A robot's arm swings on a spindle, and this part holds the spindle's bearings. z runs outboard from the face of the supporting bracket, along the spindle's axis.

- Bracket, z = 0: 70 mm wide, four M4 threads at 45° on a 60 mm circle; a 3 mm dowel hole and a slot, level with the axis, on the same circle.
- Bearings: two 6002 (15 × 32 × 9), held on the spindle between z = 0 and 40. Beyond that the spindle is 19.5 mm thick.
- Body shell: a 54 mm hole round this part near z = 36.
- Arm flange: inner face at z = 62. A screw head on it, 10 mm across and 6 high, sits at radius 18.5 on the arm's side.

The arm swings from 25° behind plumb to 115° ahead, and needs a hard stop within 5° past each end. A pull on the hand gives 52 N m of bending; the drive gives 6 N m. One design must fit both shoulders: 40 a year, used indoors.

The 52 N m decides the layout. With the bearings at the two ends of the 40 mm seat, their centres are 31 mm apart and each carries about 1.7 kN.

I turn the housing from 6061-T6. Both bearings share one 31.99 mm bore, cut from the flange side up to a lip, so they are in line. The body is 48 mm, which leaves 3 mm in the shell's hole. The flange is 70 × 6 mm.

The lip is 14 mm thick, to hold two blind M6 threads for stop screws. They sit at radius 18.5, 106° either side of mid-travel. Two 10 mm heads meet 31.4° before their centres would, so the arm stops at 74.6° from the middle, 4.6° past its range. The 54 mm length leaves 8 mm to the arm's flange, and the heads overlap by 4 mm.

Four dowel holes lie midway between the four screw holes. Turned 45° one way or the other, the housing fits either shoulder.

CAD program (OpenSCAD, mm):

```openscad
// Shoulder housing, drawn with the arm's mid-travel toward -Y. On the bracket it is turned 45° about Z, so that -Y points 45° ahead of plumb.

$fn = 180;
eps = 0.01;

CLEAR_M4 = 4.5;
PITCH_M6 = 1;
SEAT_GRIP = 0.01;  // bearing seats are k5 on the spindles and M7 in the housings
HOUSING_L = 54;
HOUSING_D = 48;
HOUSING_FLANGE = [70, 6];
HOUSING_PCD = 60;
HOUSING_LIP = [26, 14];
DOWEL_D = 3;
SHOULDER_BEARING = [15, 32, 9, 20.4];
STOP_R = 18.5;
STOP_ANGLE = 106;
STOP_THREAD = 9.5;
STOP_DRILL = 11.5;

// Children spaced evenly around a pitch circle.
module around(pcd, count = 4, start = 45) {
    for (k = [0 : count - 1])
        rotate([0, 0, start + 360 * k / count])
            translate([pcd / 2, 0, 0])
                children();
}

// A through cutter of diameter d from z0 to z1.
module bore(d, z0, z1) {
    translate([0, 0, z0 - eps])
        cylinder(d = d, h = z1 - z0 + 2 * eps);
}

// A tapped hole that goes in against z, with its tap drill and its point.
module blind_thread(d, thread, drill, pitch) {
    core = (d - pitch) / 2;
    rotate_extrude()
        polygon([
            [0, eps], [d / 2, eps], [d / 2, -thread], [core, -thread],
            [core, -drill], [0, -drill - 0.6 * core]
        ]);
}

// From the flange's face at z = 0: both bearings go into one bore, and lie between its lip and the bracket.
module housing_profile(length, d, flange, bearing, lip) {
    seat = (bearing[1] - SEAT_GRIP) / 2;
    big = flange[0] / 2;
    r = d / 2;
    polygon([
        [seat + 0.5, 0], [big - 0.5, 0], [big, 0.5],
        [big, flange[1] - 0.5], [big - 0.5, flange[1]], [r, flange[1]],
        [r, length - 0.5], [r - 0.5, length],
        [lip[0] / 2, length], [lip[0] / 2, length - lip[1]],
        [seat, length - lip[1]], [seat, 0.5]
    ]);
}

difference() {
    rotate_extrude()
        housing_profile(HOUSING_L, HOUSING_D, HOUSING_FLANGE, SHOULDER_BEARING, HOUSING_LIP);

    around(HOUSING_PCD, start = 0)
        bore(CLEAR_M4, 0, HOUSING_FLANGE[1]);

    // two serve on the left, the other two on the right
    around(HOUSING_PCD)
        bore(DOWEL_D, 0, HOUSING_FLANGE[1]);

    for (i = [-1, 1])
        rotate([0, 0, -90 + i * STOP_ANGLE])
            translate([STOP_R, 0, HOUSING_L])
                blind_thread(6, STOP_THREAD, STOP_DRILL, PITCH_M6);
}
```
